- Passes a gearmotor's torque to a robot's axle, and slips when a wheel is jammed or struck.
- It drives an equal-speed steel gear: module 1, 20 degree pressure angle, 6 mm wide, at 34 mm centres.
- It sits free on a steel sleeve of 13.96 mm.
- A friction disc, 26 mm outside, 14.1 mm inside and 1 mm thick, presses on each side with 560 N. The pair slips at 2.9 N m.
- Friction must stay steady for years, so no oil or grease can be used anywhere near.
- The sealed space is dry. The motor turns both ways, up to about 530 rpm.
- 200 a year.

Equal speed at 34 mm centres and module 1 fixes 34 teeth. The gear is 6 mm wide like its mate. At slip the teeth carry 2.9 / 0.017 = 171 N, or about 77 MPa at the root with a form factor of 0.37. Strength is therefore ample; wear without oil decides the material.

I choose case-hardening steel, hobbed and then hardened. The teeth are cut 0.15 mm thinner for backlash.

The sides are the clutch's friction faces. They are plain, with no hub, ground flat and left bare. The discs end at 26 mm, well inside the 31.5 mm root circle, so they bear on solid metal at 560 N / 375 mm² = 1.5 MPa. At the end where the bore's chamfer opens to 15 mm, it is 560 N / 354 mm² = 1.6 MPa.

The bore is 14 mm, ground to turn freely on the sleeve, with a 0.5 mm chamfer at one end.

The model, in CadQuery:

```python
"""Clutch gear."""

import math
import cadquery as cq

LEAD_IN = 0.5
MODULE, TEETH, GEAR_W, BACKLASH = 1, 34, 6, 0.15
SLEEVE_D = 14


def polar(r, degrees):
    return r * math.cos(math.radians(degrees)), r * math.sin(math.radians(degrees))


def gear_teeth():
    """Involute teeth of 20 degrees, the first on +X."""
    pitch_r = MODULE * TEETH / 2
    base_r, root_r, tip_r = pitch_r * math.cos(math.radians(20)), pitch_r - 1.25 * MODULE, pitch_r + MODULE

    def half_angle(r):
        pressure = math.acos(min(base_r / r, 1))
        return math.degrees((math.pi * MODULE / 2 - BACKLASH) / (2 * pitch_r) + math.tan(math.radians(20)) - math.radians(20) - math.tan(pressure) + pressure)

    radii = [base_r + (tip_r - base_r) * (k / 4) ** 1.5 for k in range(5)]
    step = 360 / TEETH
    foot = half_angle(base_r)

    outline = cq.Workplane("XY").moveTo(*polar(root_r, -foot))
    for i in range(TEETH):
        middle = i * step
        rise, fall = ([polar(r, middle + way * half_angle(r)) for r in radii] for way in (-1, 1))
        outline = (
            outline.lineTo(*rise[0])
            .spline(rise[1:], includeCurrent=True)
            .threePointArc(polar(tip_r, middle), fall[-1])
            .spline(fall[-2::-1], includeCurrent=True)
            .lineTo(*polar(root_r, middle + foot))
            .threePointArc(polar(root_r, middle + step / 2), polar(root_r, middle + step - foot))
        )
    return outline.close()


gear = (
    gear_teeth()
    .extrude(GEAR_W)
    .faces(">Z")
    .workplane(origin=(0, 0, 0))
    .hole(SLEEVE_D)
)

# bore mouth
gear = (
    gear.faces(">Z")
    .edges("%CIRCLE")
    .edges(cq.selectors.RadiusNthSelector(0))
    .chamfer(LEAD_IN)
)

result = gear
```
